Design the seat for a robot's battery, 300 a year. The pack measures 150 x 72 x 190 mm, weighs 4.5 kg and stands upright. It is lifted out from above for service, and a separate strap holds it down.

Datum: the centre of the pack, on top of the steel bridge that carries the seat. The bridge is wide in x and runs from y -35 to +25. Two M6 button-head screws go down into it at (0, -26) and (0, 4); their heads are 3.3 mm high. The pack rests on two foam pads, 60 x 20 mm and 7 mm thick when loaded, centred at x ±39.5.

From 60 to 63 mm above the bridge the pack passes a laser-cut hatch of 158 x 80 mm, whose edges must not rub it. Allow for its full weight, 44 N, pushing sideways.

The pack has to be located on four sides and kept off a sharp hatch edge, yet slide out upward. One blank of 2 mm S235 can do both: laser-cut as a cross, its four arms bent up, then zinc-plated.

The two long sides become walls 126 mm wide and 66 mm high. They pass through the hatch and end 3 mm above it, so the pack meets smooth sheet and not the hatch's cut edge. The laser leaves their own top edges square, and the pack slides over these, so the inner ones are rounded by 0.5 mm before plating. They stand 73 mm apart inside, 1 mm more than the pack, and clear the hatch by 1.5 mm on each side. With 44 N at its top a wall sees 44 x 66 / 84 = 35 MPa.

The ends have lips 50 mm wide and 66 mm high, 151 mm apart, which also clear the hatch by 1.5 mm on each side. Lips of only 20 mm would free the pack once it is lifted 11 mm, and it could drift 4 mm onto the hatch's bare end edges. The strap, 20 mm wide, comes down to the hatch's top right over the middle of each lip, so a notch there, 24 mm wide and 4 mm deep, keeps the lip 1 mm below it. Lips that ended at 62 mm over their whole width would clear the strap too, but leave the top 1 mm of the hatch's end edges bare. The lips' inner top edges are rounded like the walls', since the pack slides over these too; with 44 N at its top such a lip sees 44 x 66 / 33.3 = 87 MPa, well below the 235 MPa at which S235 yields. Their arms of the floor are as wide, with room to spare for the 20 mm pads. Two 6.6 mm holes take the screws, whose heads stay 3.7 mm below the pack.

The part in FreeCAD (millimetres):

```python
"""Battery tray."""

import FreeCAD as App
import Part
from FreeCAD import Vector

CLEARANCE = {3: 3.4, 4: 4.5, 5: 5.5, 6: 6.6, 8: 9}
CASTER_Y = 149
BRIDGE_POSTS = [(0, -21), (0, 9)]
BATTERY = (150, 72, 190)
BATTERY_Y = 154
TRAY_T, TRAY_LIP, TRAY_WALL = 2, (50, 66), (126, 66)  # width and height of the end lips and of the walls; both line the hatch
TRAY_ROUND = 0.5  # on the inner top edges, over which the pack slides
STRAP_NOTCH = (24, 4)  # width and depth of the room for the strap in each lip


def edges_at(shape, x, z):
    """The edges whose centres are at this height and this far to either side of x = 0."""
    return [e for e in shape.Edges
            if abs(abs(e.CenterOfMass.x) - x) < 1e-4 and abs(e.CenterOfMass.z - z) < 1e-4]


def block(side, width, bottom, top, radius):
    """A box from -side to side in x, centred in y, with its two lower long edges rounded."""
    box = Part.makeBox(2 * side, width, top - bottom, Vector(-side, -width / 2, bottom))
    return box.makeFillet(radius, edges_at(box, side, bottom))


def strip(side, width, height, thickness, inside=1):
    """Sheet that is bent up at both ends, centre lines at -side and side, with an inside radius of so many thicknesses."""
    inner = side - thickness / 2
    outer = block(side + thickness / 2, width, 0, height, thickness * (inside + 1))
    room = block(inner, width + 2, thickness, height + 1, thickness * inside)
    bent = outer.cut(room)
    return bent.makeFillet(TRAY_ROUND, edges_at(bent, inner, height))


strips = []
for angle, span, (width, height) in zip((0, 90), BATTERY, (TRAY_LIP, TRAY_WALL)):
    side = (span + TRAY_T + 1) / 2
    strips.append(strip(side, width, height, TRAY_T).rotated(Vector(0, 0, 0), Vector(0, 0, 1), angle))
tray = strips[0].fuse(strips[1]).removeSplitter()

length = BATTERY[0] + 10
notch = Part.makeBox(length, STRAP_NOTCH[0], 2 * STRAP_NOTCH[1],
                     Vector(-length / 2, -STRAP_NOTCH[0] / 2, TRAY_LIP[1] - STRAP_NOTCH[1]))
tray = tray.cut(notch)

for x, y in BRIDGE_POSTS:
    tray = tray.cut(Part.makeCylinder(CLEARANCE[6] / 2, TRAY_T + 2, Vector(x, y + CASTER_Y - BATTERY_Y, -1)))

result = tray.removeSplitter()
Part.show(result)
```
